We need a pad between an aircraft's landing skid and the ground, four to each aircraft and 240 a year. It stops the skid from slipping and scraping on concrete or a trailer bed, and softens the touchdown.

The skid is a powder-coated tube, 35 mm outside. Measured along it, a foot fitting ends 18 mm outboard of its bolt, and the tube runs on to 173 mm. The pad must sit on that free length. The fitting reaches 24 mm below the tube's axis and should hang clear of flat ground before any load is on; it may touch under full load.

A pad carries 390 N standing with full tanks, and 1.16 kN in a hard landing. Expect mud, sun and diluted crop chemicals. It should be cheap to replace.

A plain ring does this job, and it can be cut from thick-walled rubber tube without a mould.

The fitting sets the outside: it hangs 24 mm below the tube's axis, so a pad of 50 mm diameter holds it 1 mm off the ground. The bore is 35 mm, size for size with the skid, which leaves 7.5 mm of rubber all round. Such a bore does not grip by itself, so the pad is slid on over the skid's end and glued to it; unglued, it would creep along the tube. Being round, the pad has no right way up.

At 70 mm long it takes up under half of the free tube and spreads the load: in a hard landing each millimetre of length carries about 17 N.

Natural rubber grips well, resists tearing on stubble and springs back. Sun and chemicals will age it in time. I accept that for a part that is one saw cut from stock and can be slit off and replaced.

CAD program (build123d, mm):

```python
"""Ground pad. Z runs along the skid's axis; z = 0 is the pad's middle, 63 mm outboard of the foot fitting's bolt."""

from build123d import *

LEG_D = 35
SKID_Z = 25
PAD_L = 70
Z = Vector(0, 0, 1)
PITCH = {2.5: 0.45, 3: 0.5, 4: 0.7, 5: 0.8, 6: 1, 8: 1.25, 10: 1}


def toward(at, along):
    return Location(Plane(Vector(at), z_dir=Vector(along)))


def boss(d, at, along, length, mode=Mode.ADD):
    with Locations(toward(at, along)):
        Cylinder(d / 2, length, align=(Align.CENTER, Align.CENTER, Align.MIN), mode=mode)


def bore(d, at, along, length):
    boss(d, at, along, length, Mode.SUBTRACT)


def turned(points, mode=Mode.ADD):
    """Revolves a section of (radius, z) about Z."""
    revolve(Face(Wire.make_polygon([(r, 0, z) for r, z in points])), Axis.Z, mode=mode)


def pilot_depth(h):
    return h.depth + 2.5 * PITCH[h.d]


def drill_tip(h):
    with BuildPart() as drill:
        turned([(0, -1), (h.d / 2, -1), (h.d / 2, h.depth), (0, h.depth + 0.3 * h.d)])
    return toward(h.at, h.along) * drill.part


def drilled(holes):
    for h in holes:
        if h.kind == "blind drill":
            add(drill_tip(h), mode=Mode.SUBTRACT)
        else:
            bore(h.d, h.at, h.along, h.depth)
        if h.kind == "blind tap":
            bore(h.d - PITCH[h.d], h.at, h.along, pilot_depth(h))


d = 2 * SKID_Z
inside = LEG_D
length = PAD_L
holes = ()
start = -PAD_L / 2

with BuildPart() as piece:
    boss(d, (0, 0, start), Z, length)
    if inside:
        bore(inside, (0, 0, start), Z, length)
    drilled(holes)

result = piece.part
```
